At the top of a robot's mast, fog spreads into four nozzles. You are designing the piece that closes the mast's head and holds them.

The datum is its lower edge, on the mast's axis. Below is a PVC cup, 114 outside, with an upstanding lip 3 mm high and 108.6 across. The nozzles are flat-oval PVC tubes, 34 wide and 15 high with 1.5 mm walls, set 90° apart and rising at 26°. Their axes start 29 mm from the centre at z = 13, where the tubes are cut off nearly level. Fog arrives from underneath, and the way into each tube should be no tighter than its bore.

People will knock the head with up to 90 N. It is always damp with disinfectant. One per robot, 1,000 a year.

Cup and nozzles are PVC, so a PVC moulding lets solvent cement make every joint, with no screws or seals in the fog.

The cap is 114 mm across, flush with the cup, and 16 mm high. Its rim is about 2.7 mm thick and drops over the cup's lip with 0.1 mm to spare, which centres it and gives the cement a film to fill.

Each nozzle stands in a saddle shaped to its slanted end, which gives it its 26°. The saddle can't hold it there alone: the tube is 130 mm long, and its weight acts some 35 mm beyond the saddle's outer edge, so it must be pressed home and propped until the cement has set. The saddles are sunk about 3 mm, so the top is 5.8 mm thick and about 2 to 4 mm remains beneath as a seat. They are open upward, so the mould needs no slides.

A port of about 23 × 29 mm under each nozzle has some 580 mm² of opening, against 346 mm² in the tube's bore. The top edge is rounded at R1.5, where hands meet it.

The model, in build123d:

```python
"""Head cap."""

from build123d import *

ROOT_R = 1.5
HEAD_D = 114
CAP_H = 16
CAP_TOP = 5.8
NOZZLES = 4
NOZZLE_W = 34
NOZZLE_H = 15
NOZZLE_RISE = 26
NOZZLE_MITRE = 60
NOZZLE_R = 29
NOZZLE_SINK = 3
ADD = Mode.ADD
CUT = Mode.SUBTRACT
STANDING = (Align.CENTER, Align.CENTER, Align.MIN)
FLIP = Rot(180, 0, 0)


def cone(d0, d1, z0, z1, mode=ADD):
    with Locations((0, 0, z0)):
        Cone(d0 / 2, d1 / 2, z1 - z0, align=STANDING, mode=mode)


def rounded(width, length, radius):
    with BuildSketch() as sketch:
        RectangleRounded(width, length, radius)
    return sketch.sketch


def slab(outline, start, end, draft=0, edge=0):
    """An outline extruded up or down from start, narrowing by draft, with its far edge rounded."""
    with BuildPart() as body:
        extrude(outline, abs(end - start), dir=(0, 0, 1), taper=draft)
        if edge:
            fillet(body.edges().group_by(Axis.Z)[-1], edge)
    return Pos(0, 0, start) * (body.part if end > start else FLIP * body.part)


def edges_at(shape, *heights):
    """The level edges at these heights."""
    return [edge for edge in shape.edges() if any(all(abs((edge @ t).Z - z) < 0.001 for t in (0, 0.3, 1)) for z in heights)]


def circles(shape, d, z):
    return [edge for edge in edges_at(shape, z) if edge.geom_type == GeomType.CIRCLE and abs(2 * edge.radius - d) < 0.01]


def nozzle_places():
    """Each nozzle's root in the cap; its z runs along the nozzle, its x across it."""
    return [Rot(0, 0, 360 * k / NOZZLES) * Pos(0, -NOZZLE_R, CAP_H - NOZZLE_SINK) * Rot(90 - NOZZLE_RISE, 0, 0) for k in range(NOZZLES)]


def oval(grow=0.0):
    return rounded(NOZZLE_W + 2 * grow, NOZZLE_H + 2 * grow, NOZZLE_H / 2 - 0.5 + grow)


def mitred(grow, length):
    """A nozzle's body, cut off at the slant on which it stands in the cap."""
    with BuildPart() as body:
        add(slab(oval(grow), -20, length))
        split(bisect_by=Plane.XY.rotated((-NOZZLE_MITRE, 0, 0)))
    return body.part


def nozzle_saddle():
    """The room for the first nozzle's end, open upward."""
    root = nozzle_places()[0]
    end = root * mitred(0.05, 30)
    flanks = root * Plane.XZ.location * Pos(0, 15) * Face.make_rect(NOZZLE_W + 0.1, 30)
    with BuildPart() as saddle:
        add(end)
        for face in (end.faces().filter_by(GeomType.PLANE).sort_by(Axis.Z)[0], flanks):
            extrude(face, 2 * NOZZLE_SINK, dir=(0, 0, 1))
    return saddle.part


under, saddle = CAP_H - CAP_TOP, nozzle_saddle()
with BuildPart() as cap:
    cone(HEAD_D, HEAD_D - 0.6, 0, CAP_H)
    fillet(cap.edges().group_by(Axis.Z)[-1], 1.5)
    cone(HEAD_D - 5.3, HEAD_D - 6, 0, under, CUT)
    fillet(circles(cap, HEAD_D - 6, under), ROOT_R)
    with PolarLocations(0, NOZZLES):
        add(saddle, mode=CUT)
    with PolarLocations(NOZZLE_R, NOZZLES):  # mist ports under the nozzles
        add(slab(rounded(2 * NOZZLE_H - 7, NOZZLE_W - 5, 10), under - 1, CAP_H - NOZZLE_SINK + 1, 1), mode=CUT)

result = cap.part
```
